Please design the adjustable stop that ends the down stroke of a small lifting slide. One sits on top of each of two guide rods.

Datum is the rod's top end. The rod is 9.96 mm across, and a fixed M6 threaded stem rises 19 mm out of it. A thin M6 nut, 3 mm high, will lock the stop from above. Under the stop a rubber ring is stuck on, 15.4 mm outside and 10.4 mm inside. The face that carries it lies 2.5 mm below the datum in the normal setting, and must be adjustable by 2 mm down and 0.5 mm up.

A fitter has to hold the setting while he tightens the nut, with little room for a spanner. Leads pass close by, so stay within 17 mm across. The load is up to 170 N if one stop lands alone, at 0.3 m/s. Twelve a year.

Adjustment suggests a collar screwed on the stem. It is turned from free-cutting steel, 16 mm across and 12 mm long, then blackened.

The lower 5 mm is bored to 10.2 mm and slips over the rod's end. In the normal setting the rod fills 2.5 mm of that, which leaves 2.5 mm of adjustment either way. It also lets the face sit below the rod's top while the thread stays on the stem.

Above the bore are 7 mm of M6 thread, ample for 170 N. Collar and nut end 12.5 mm above the datum, inside the 19 mm stem. A 3 mm cross hole, 3 mm deep, takes a bar that holds the collar while the nut is locked, so no flats are needed. The underside is flat out to 15.4 mm, the rubber ring's outer edge, and the upper edge has a 1.2 mm chamfer.

The model, in build123d:

```python
"""Stop collar. z = 0 is its underside, which carries the rubber ring; in the normal setting the rod's top end is at z = 2.5."""

from build123d import *

POINT = 0.3  # height of a 118 degree drill point, in diameters
SMALL_LEAD = 0.3
UP = (0, 0, 1)
DOWN = (0, 0, -1)
BACK = (0, 1, 0)
COLLAR_D = 16
COLLAR_L = 12
COLLAR_EDGE = 1.2
STEM = 6
COLLAR_BORE = 10.2
COLLAR_BORE_DEPTH = 5
TOMMY_D, TOMMY_DEPTH, TOMMY_Z = 3, 3, 8.5  # a bar in this hole holds the collar while its nut is locked


def facing(points, normal):
    """Places on a face, with z out of the metal."""
    return Locations(*(Plane(p, z_dir=normal).location for p in points))


def hole(d, depth, lead=0.0, point=False):
    """A hole of full diameter to depth, with a lead-in and the drill's point."""
    below = (Align.CENTER, Align.CENTER, Align.MAX)
    Hole(d / 2, depth)
    if lead:
        Cone(d / 2, d / 2 + lead, lead, align=below, mode=Mode.SUBTRACT)
    if point:
        with Locations((0, 0, -depth)):
            Cone(0, d / 2, POINT * d, align=below, mode=Mode.SUBTRACT)


def rod(d, length, at=(0, 0, 0), along=UP, mode=Mode.ADD, sides=0):
    """A round boss or bore from a point; with sides, a prism of that width across flats."""
    with BuildSketch(Plane(at, z_dir=along)) as end:
        RegularPolygon(d / 2, sides, major_radius=False) if sides else Circle(d / 2)
    extrude(end.sketch, length, mode=mode)


with BuildPart() as collar:
    rod(COLLAR_D, COLLAR_L)
    chamfer(collar.edges().sort_by(Axis.Z)[-1], COLLAR_EDGE)
    chamfer(collar.edges().sort_by(Axis.Z)[0], SMALL_LEAD)
    with facing([(0, 0, 0)], DOWN):
        hole(COLLAR_BORE, COLLAR_BORE_DEPTH, SMALL_LEAD)
        hole(STEM, COLLAR_L)
    with facing([(0, COLLAR_D / 2, TOMMY_Z)], BACK):
        hole(TOMMY_D, TOMMY_DEPTH, point=True)

result = collar.part
```
